Twelve slots in a servo motor's stator must be shut after winding, so that no wire can stray into the rotor's gap. Each motor takes twelve pieces, 240,000 a year.

Take one slot, with its middle line as datum. The stack is 65 mm long, with a 1.2 mm plastic cap on each end. A film liner already covers the slot's walls. Just behind its lips the lined slot is 4.5 mm wide, and the lips leave a gap of 1.7 mm toward the bore. From that 4.5 mm place each lip slopes in toward the bore, at 43° to the slot's radius, and the coils start 0.325 mm farther out than that place. The piece is pushed in from one end, past finished coils, and varnish then fixes it. The winding belongs to a 200 V motor and runs warm.

Only a flat strip fits between lips and coils, so the work lies in three sizes. The width is 4.2 mm: 0.3 mm less than the lined slot, so it slides, and 1.25 mm of overlap behind each lip, so it cannot fall through the 1.7 mm gap. The length is 67.4 mm, the stack and both caps, so the wire is covered to the very end. The thickness is 0.35 mm, which is stiff enough to push in from one end. Being 0.15 mm narrower on each side than the lined slot, the strip settles about 0.15 mm down the sloping lips, 0.48 mm short of the coils. That leaves 0.13 mm of play to slide in, far less than the 0.63 mm wire needs to slip past.

Polyester film insulates and bonds to varnish. A magnetic wedge would lead flux across the slot. At 240,000 a year, a plain rectangle from a steel-rule die wastes little film and has no wrong way round.

The part in FreeCAD (millimetres):

```python
"""Large slot wedge. Slid in between the liner's lips and the coils, it shuts the slot."""

import math
import FreeCAD as App
import Part
from FreeCAD import Vector


class Large:
    """750 W, 2.39 N m at 3,000 rpm, 4.4 A."""
    bore, sheets = 35.4, 130
    tooth, shoe, yoke, opening, tip = 5.5, 19.8, 33.6, 2.4, 0.8
    liner, wedge = 0.25, 0.35
    lane = 1.8
    cap = 1.2


TEETH = 12
LAMINATION = 0.5
m = Large
m.stack = m.sheets * LAMINATION


def in_slot(x, y):
    """A point beside a tooth, in the frame of the slot that lies along +x."""
    point = App.Rotation(Vector(0, 0, 1), -180 / TEETH).multVec(Vector(x, y, 0))
    return point.x, point.y


def slot_outline(m):
    side = [(m.bore / 2 - 1, -m.opening / 2), (m.bore / 2 + m.tip, -m.opening / 2), in_slot(m.shoe, m.tooth / 2), in_slot(m.yoke, m.tooth / 2)]
    return side + [(m.yoke / math.cos(math.pi / TEETH), 0)] + [(x, -y) for x, y in reversed(side)]


def liner_line(m, depth=0):
    """All round a slot, so far off the iron; both lips stand out past the shoes to the needle's lane."""
    corners = [Vector(x, y, 0) for x, y in slot_outline(m)[1:-1]]
    for tip, root in ((0, 1), (-1, -2)):
        lip = corners[tip] - corners[root]
        corners[tip] += lip * ((m.opening - m.lane - m.liner) / 2 / abs(lip.y))
    inward = [Vector(0, 0, 1).cross(b - a).normalize() for a, b in zip(corners, corners[1:])]
    return [p + (a + b) * (depth / (1 + a.dot(b))) for p, a, b in zip(corners, inward[:1] + inward, inward + inward[-1:])]


wide = round(2 * liner_line(m, m.liner)[-2].y - m.liner, 1)
long = m.stack + 2 * m.cap
wedge = Part.makeBox(wide, long, m.wedge, Vector(-wide / 2, -long / 2, 0))

result = wedge
Part.show(result)
```
